When a duct crawler gets stuck, it is hauled out backwards by the strain wire in its tether, with up to 470 N, and this fitting ties that wire to the vehicle's flat aluminium tail. The wire ends in a shackle with a 6 mm pin and 12 mm between its cheeks, and the tail has two M4 threads, 30 mm apart on a level line and 8.5 mm deep. The fitting may stand out 16 mm at most, or it touches the floor at the foot of a steep slope, and 5 mm above and below that line; it lives in dust and wash water, and 120 are needed a year.

The pull is straight back, so I use a flat lug on a foot, cut as one piece from 6061-T6. It is 8 mm thick, which fits the shackle's 12 mm and the height allowed. An 8 mm hole passes the 6 mm pin with play.

The lug is 15 mm wide. Beside the hole 2 × 3.5 × 8 = 56 mm² remains, which 470 N loads to about 8 MPa. It stands out 14 mm.

The foot works harder. It is 40 mm wide and 5 mm thick, and bends between lug and screws: 235 N × 7.5 mm over a section of 8 × 5 mm gives about 53 MPa, well within 6061-T6. Radii of 2.5 mm ease the corners where lug meets foot and still leave room for the M4 heads.

The outline is profiled with the piece on its side. All edges of the two flat faces are chamfered 0.5 mm, so the shackle meets no sharp edge.

The model, in CadQuery:

```python
"""Tether eye. y = 0 bears on the tail."""

import cadquery as cq

LEAD = 0.5  # chamfer on all edges of the two flat faces
TOW_W = 40
TOW_T = 8
TOW_FOOT = 5
TOW_FILLET = 2.5
TOW_R = 7.5
TOW_HOLE_D = 8
TOW_HOLE_AT = 6.5
TOW_SCREW_X = 15
CLEARANCE = {2: 2.2, 3: 3.4, 4: 4.5, 5: 5.5}


def mirrored(half):
    """A closed outline of (x, y, radius) corners from its half at +x."""
    return half + [(-x, y, r) for x, y, r in reversed(half)]


TOW_EYE = mirrored([(TOW_W / 2, 0, 0), (TOW_W / 2, TOW_FOOT, 1), (TOW_R, TOW_FOOT, TOW_FILLET), (TOW_R, TOW_HOLE_AT + TOW_R, TOW_R - 1.5)])

eye = cq.Workplane("XY").polyline([(x, y) for x, y, _ in TOW_EYE]).close().extrude(TOW_T / 2, both=True)
for x, y, r in TOW_EYE:
    if r:
        eye = eye.edges(cq.selectors.NearestToPointSelector((x, y, 0))).fillet(r)

eye = eye.faces(">Z").workplane(origin=(0, TOW_HOLE_AT, 0)).hole(TOW_HOLE_D)
eye = eye.faces("|Z").edges().chamfer(LEAD)

screw_holes = (
    cq.Workplane("XZ", origin=(0, TOW_FOOT, 0))
    .pushPoints([(-TOW_SCREW_X, 0), (TOW_SCREW_X, 0)])
    .circle(CLEARANCE[4] / 2)
    .extrude(TOW_FOOT)
)

result = eye.cut(screw_holes)
```
